Houses the spindle of a grinding fixture. Positions in mm from the spindle's axis and the front face (z = 0); angles from the right, seen from behind.
- Base: 64 below the axis; M8 screws at ±38, 6 mm dowels at ±22, z 16.
- Bearing 80 x 13 from z 3.5; cap 95.5 x 3.5 in front, eight M3 x 10 on 87.
- Index ring 78 across, z 19 to 28. Felt 84 x 70 x 3 against a dial 86 across at z 32.5, which needs a reading line.
- Plunger at 135 degrees, z 22.5: nose 7.8 clearance, 12 x 12 liner from radius 42, 12 mm bush outside it, kept by an M5 x 12 screw from the front at radius 58.5.
- Stop pin, 10 mm, at (38.5, 38.5); M4 x 9 ball plunger, z 19.
- Two 6 x 7 oilers on the right, z 10 and 22.5.
- Nameplate on top: M2 screws, 20 x 56.
- Load: 9 N m of tilt. Coolant. 300 yearly.

Everything here depends on holes that keep their place, so the plate is 42CrMo4 bought at 30 HRC and never quenched afterwards. It is milled, with the foot and the bearing seat ground, then satin chromed with these and the holes masked.

The depth follows the stack: 3.5 mm for the cap, then the bearing, a 2 mm rib that stops its outer ring, the index ring's room and 1.7 mm for the felt. That makes 32 mm. The cap's recess is 0.2 mm deeper than the cap, so the cap presses on the bearing first.

The width of 104 mm leaves 4 mm beside the 96 mm recess. One top corner is bevelled by 10 mm at 45 degrees. This gives a face 14.1 mm wide, square to the plunger's bore, with room for its 13 mm countersunk mouth. The bush screw's hole starts at clearance size, so that the screw's plain neck doesn't jam in the thread. The reading line runs from the dial's rim to the top.

The part in CadQuery (millimetres):

```python
"""Upright."""

from math import cos, radians, sin, sqrt, tan
import cadquery as cq

M2, M3, M4, M5, M6, M8 = 2, 3, 4, 5, 6, 8
PITCH = {M2: 0.4, M3: 0.5, M4: 0.7, M5: 0.8, M6: 1, M8: 1.25}  # ISO 261 coarse
CORE = {M2: 1.6, M3: 2.5, M4: 3.3, M5: 4.2, M6: 5, M8: 6.8}
CLEAR = {M2: 2.4, M3: 3.4, M4: 4.5, M5: 5.5, M8: 9}  # ISO 273 medium
CBORE = {M4: 8, M5: 9.5, M8: 14}
RUN_OUT = 3  # pitches of core hole under a blind thread
REAM_STOCK, REAM_RUN_OUT = 0.2, 1
TIGHT = 0.01
EDGE = 0.5
BASE_T = 17
FOOT_SCREWS, FOOT_DOWELS = (-38, 38), (-22, 22)
FOOT_THREAD = 14
DOWEL_D = 6
DOWEL_L = 20
CENTRE = 81
UP_W, UP_T, UP_BEVEL, UP_EDGE = 104, 32, 10, 0.8
UP_TOP, UP_FOOT = UP_W / 2, BASE_T - CENTRE
BEVEL_R = (UP_W - UP_BEVEL) / sqrt(2)
PLATE_THREAD = 4
PLATE_SHIFT = UP_BEVEL / 2  # centred on the top flat
PLATE_HOLES = [(u, v) for u in (-10, 10) for v in (-28, 28)]
BRG_OD = 80
BRG_W = 13
RIB_D = 74
RIB_W = 2
ROOM_D = 80
CAP_D = 95.5
CAP_T = 3.5
CAP_CIRCLE = 87
CAP_SCREWS = 8
CAP_THREAD = 7.5
NIP = 0.2  # air behind the cap, more than the 0.12 that a bearing may lack in width
FELT_OD = 84
FELT_SEAT = 1.7
OILER_D, OILER_L, OIL_WAY = 6, 7, 3  # DIN 3410 F
RIB_Z = CAP_T + BRG_W
ROOM_Z = RIB_Z + RIB_W
CAP_ANGLES = [(k + 0.5) * 360 / CAP_SCREWS for k in range(CAP_SCREWS)]
DIAL_D = 86
TICK_DEPTH = 0.3
PLUNGER_Z = 22.5
PLUNGER_ANGLE = 135
NOSE_R = 36.5
NOSE_HOLE = 7.8
LINER_D = 12
LINER_R = 42
KEEPER_R = 58.5
KEEPER_L = 12
KEEPER_IN = 1.5
KEEPER_CBORE = PLUNGER_Z - LINER_D / 2 + KEEPER_IN - KEEPER_L
KEEPER_CLEAR = KEEPER_CBORE + RUN_OUT * PITCH[M5]  # the thread starts behind the screw's plain neck, ISO 4762
OILERS = (CAP_T + BRG_W / 2, PLUNGER_Z)  # to the bearing's oil groove and to the index teeth
PIN_D = 10
PIN_AT = 38.5
DETENT_Z = 19


def polar(r, angle):
    return r * cos(radians(angle)), r * sin(radians(angle))


def on_circle(d, angles):
    return [polar(d / 2, a) for a in angles]


def half_section(*points):
    """The section of a turned piece, from (radius, z) corners."""
    return cq.Workplane("XZ").polyline(points).close()


def tick(start, end):
    """An engraved 60 degree line between two points of a face that looks along +z."""
    half = TICK_DEPTH * tan(radians(30))
    run = cq.Vector(*end) - cq.Vector(*start)
    return (
        cq.Workplane(cq.Plane(origin=start, xDir=(0, 0, 1), normal=run.toTuple()))
        .polyline([(-TICK_DEPTH, 0), (TICK_DEPTH, -2 * half), (TICK_DEPTH, 2 * half)])
        .close()
        .extrude(run.Length)
    )


def drill(part, face, points, d, depth):
    return part.copyWorkplane(face).pushPoints(points).hole(d, depth)


def tapped_hole(part, face, points, size, depth):
    part = drill(part, face, points, size, depth)
    return drill(part, face, points, CORE[size], depth + RUN_OUT * PITCH[size])


def reamed_hole(part, face, points, d, depth):
    part = drill(part, face, points, d, depth)
    return drill(part, face, points, round(d - REAM_STOCK, 1), depth + REAM_RUN_OUT)


def upright_outline():
    return (
        cq.Workplane("XY")
        .polyline([
            (-UP_W / 2, UP_FOOT), (UP_W / 2, UP_FOOT), (UP_W / 2, UP_TOP),
            (-UP_W / 2 + UP_BEVEL, UP_TOP), (-UP_W / 2, UP_TOP - UP_BEVEL),
        ])
        .close()
    )


upright = upright_outline().extrude(UP_T).faces("<Z or >Z").edges().chamfer(UP_EDGE)

# the cap's recess, the bearing's seat and rib, the index ring's room and the rear felt's ledge
upright = upright.cut(
    half_section(
        (0, 0), ((CAP_D + EDGE) / 2, 0), ((CAP_D + EDGE) / 2, CAP_T + NIP), (BRG_OD / 2 + EDGE, CAP_T + NIP),
        (BRG_OD / 2, CAP_T + NIP + EDGE), (BRG_OD / 2, RIB_Z), (RIB_D / 2, RIB_Z), (RIB_D / 2, ROOM_Z), (ROOM_D / 2, ROOM_Z),
        (ROOM_D / 2, UP_T - FELT_SEAT), (FELT_OD / 2, UP_T - FELT_SEAT), (FELT_OD / 2, UP_T), (0, UP_T),
    ).revolve(360, (0, 0, 0), (0, 1, 0))
)
cap_seat = cq.Workplane("YX", origin=(0, 0, CAP_T + NIP))
upright = tapped_hole(upright, cap_seat, on_circle(CAP_CIRCLE, CAP_ANGLES), M3, CAP_THREAD)

side = cq.Workplane("YZ", origin=(UP_W / 2, 0, 0))
oilers = [(0, z) for z in OILERS]
upright = reamed_hole(upright, side, oilers, OILER_D - 2 * TIGHT, OILER_L)
upright = drill(upright, side, oilers, OIL_WAY, (UP_W - RIB_D) / 2)

# seat of the plunger's liner and bush, and the screw that keeps the bush
bevel = cq.Workplane(cq.Plane(
    origin=(*polar(BEVEL_R, PLUNGER_ANGLE), PLUNGER_Z),
    xDir=(0, 0, 1),
    normal=(*polar(1, PLUNGER_ANGLE), 0),
))
upright = (
    upright.copyWorkplane(bevel).pushPoints([(0, 0)])
    .cboreHole(NOSE_HOLE, LINER_D - TIGHT, BEVEL_R - LINER_R, BEVEL_R - NOSE_R)
    .copyWorkplane(bevel).pushPoints([(0, 0)])
    .cskHole(NOSE_HOLE, LINER_D + 2 * EDGE, 90, LINER_D)
)
keeper = cq.Workplane("YX", origin=(*polar(KEEPER_R, PLUNGER_ANGLE), 0))
upright = (
    upright.copyWorkplane(keeper).pushPoints([(0, 0)])
    .cboreHole(M5, CBORE[M5], KEEPER_CBORE, PLUNGER_Z)
)
upright = drill(upright, keeper, [(0, 0)], CLEAR[M5], KEEPER_CLEAR)

# stop pin and its detent
upright = drill(upright, cq.Workplane("XY", origin=(0, 0, UP_T)), [(PIN_AT, PIN_AT)], PIN_D, UP_T)
upright = drill(upright, side, [(PIN_AT, DETENT_Z)], M4, UP_W / 2 - PIN_AT)

foot = cq.Workplane("XZ", origin=(0, UP_FOOT, UP_T / 2))
upright = tapped_hole(upright, foot, [(x, 0) for x in FOOT_SCREWS], M8, FOOT_THREAD)
upright = reamed_hole(upright, foot, [(x, 0) for x in FOOT_DOWELS], DOWEL_D, DOWEL_L / 2)  # tight on an m6 pin

top = cq.Workplane("ZX", origin=(PLATE_SHIFT, UP_TOP, UP_T / 2))
upright = tapped_hole(upright, top, PLATE_HOLES, M2, PLATE_THREAD)

upright = upright.cut(tick((0, DIAL_D / 2, UP_T), (0, UP_TOP, UP_T)))  # the dial's index line

result = upright
```
